- Fixed half of a quick release under a drone. Payloads slide in from the front and lock without tools.
- Datum: centre of its underside; z up, nose toward −y.
- The payload's T-shaped foot: neck 29.4 wide up to z 6, head 43.4 wide up to z 13.7. A rib on top, 4.1 wide and 2.5 high at x 8, keeps it from entering backward.
- Above: a 2 mm floor with M4 screws coming down at (±25, ±25).
- Behind, at y 29: a plate that stops the foot, with M3 screws at x ±26.5, z 4.5.
- On the +x side: a sprung index pin in an M6 body with 8 mm of thread. It meets the foot at y −12, z 10.
- 9 kg payload, 1.05 kN downward in a hard landing.
- Rain and grit; 80 a year.

The foot hangs on two ledges, and those decide the section. Each ledge is 6 mm thick and reaches 7 mm inward. With half of 1.05 kN on each, bending stays below 15 MPa, so the ledges will wear before they break. Anodised 6061 suits that and mills quickly.

The block is 62 x 58 x 22 mm. It is milled from the top; then a T cutter runs the slot through from below, 30 mm wide at the neck and 44 x 8 mm at the head. That leaves 0.3 mm of play on each side, enough to slide with some grit in it.

A groove of 5 x 2.5 mm beside the middle takes the rib.

The sides are 9 mm thick, which gives the index pin's body its 8 mm of thread. The M4 holes are blind and 11 mm deep. They pass about 1 mm outside the slot, so they must be drilled in place and square.

CAD program (FreeCAD, mm):

```python
"""Gimbal shoe. The quick release: a T slot, open to the front, with a sprung index pin in its side."""

import FreeCAD as App
import Part
from FreeCAD import Vector


def corners(w, l):
    return [(x * w / 2, y * l / 2) for x in (1, -1) for y in (1, -1)]


PITCH = {2: 0.4, 2.5: 0.45, 3: 0.5, 4: 0.7, 5: 0.8, 6: 1}
SHOE = (62, 58, 22)
SHOE_SCREWS = corners(50, 50)
T_NECK = (30, 6)
T_HEAD = (44, 8)
KEY_X, KEY_GROOVE = 8, (5, 2.5)  # a rib on one side lets the payload's foot in one way round only
KNOB_Y = -12
KNOB_THREAD = 6
BACK_SCREWS = [(26.5, 4.5), (-26.5, 4.5)]
OUT = Vector(1, 0, 0)
AFT = Vector(0, 1, 0)


def both_sides(half):
    return [*half, *((-x, y) for x, y in reversed(half))]


def toward(at, way):
    """A place at a point, with its z along a direction."""
    return App.Placement(Vector(*at), App.Rotation(Vector(0, 0, 1), way))


def outline(points, y=0):
    """A polygon face from its (x, z) points."""
    corner_points = [Vector(x, y, z) for x, z in points]
    return Part.Face(Part.makePolygon(corner_points + corner_points[:1]))


def spin(outside, inside):
    """A turned body from its profiles."""
    section = outline([(d / 2, z) for d, z in (*outside, *reversed(inside))])
    return section.revolve(Vector(0, 0, 0), Vector(0, 0, 1), 360)


def blind(d, depth):
    """A tapped blind hole down from z = 0, with its drill's point."""
    core = d - PITCH[d]
    return spin([(0, -depth - 0.3 * core), (core, -depth), (core, 1 - depth), (d, 1 - depth), (d, 0)], [(0, 0)])


KNOB_Z, T_TOP = T_NECK[1] + T_HEAD[1] / 2, T_NECK[1] + T_HEAD[1]
KNOB_SEAT = toward((SHOE[0] / 2, KNOB_Y, KNOB_Z), OUT)

l, w, h = SHOE
body = Part.makeBox(l, w, h, Vector(-l / 2, -w / 2, 0))
body = body.makeFillet(2, [e for e in body.Edges if e.BoundBox.ZLength > h / 2])

neck, head = T_NECK[0] / 2, T_HEAD[0] / 2
t_section = outline(both_sides([(neck, 0), (neck, T_NECK[1]), (head, T_NECK[1]), (head, T_TOP)]), -w / 2)
body = body.cut(t_section.extrude(Vector(0, w, 0)))
body = body.cut(Part.makeBox(KEY_GROOVE[0], w, KEY_GROOVE[1], Vector(KEY_X - KEY_GROOVE[0] / 2, -w / 2, T_TOP)))

for x, y in SHOE_SCREWS:
    body = body.cut(blind(4, 11).translated(Vector(x, y, h)))
for x, z in BACK_SCREWS:
    body = body.cut(blind(3, 9).transformed(toward((x, w / 2, z), AFT).toMatrix()))

knob_depth = (l - T_HEAD[0]) / 2 + 1
knob_hole = Part.makeCylinder(KNOB_THREAD / 2, knob_depth, Vector(0, 0, -knob_depth))
body = body.cut(knob_hole.transformed(KNOB_SEAT.toMatrix()))

result = body.removeSplitter()
Part.show(result)
```
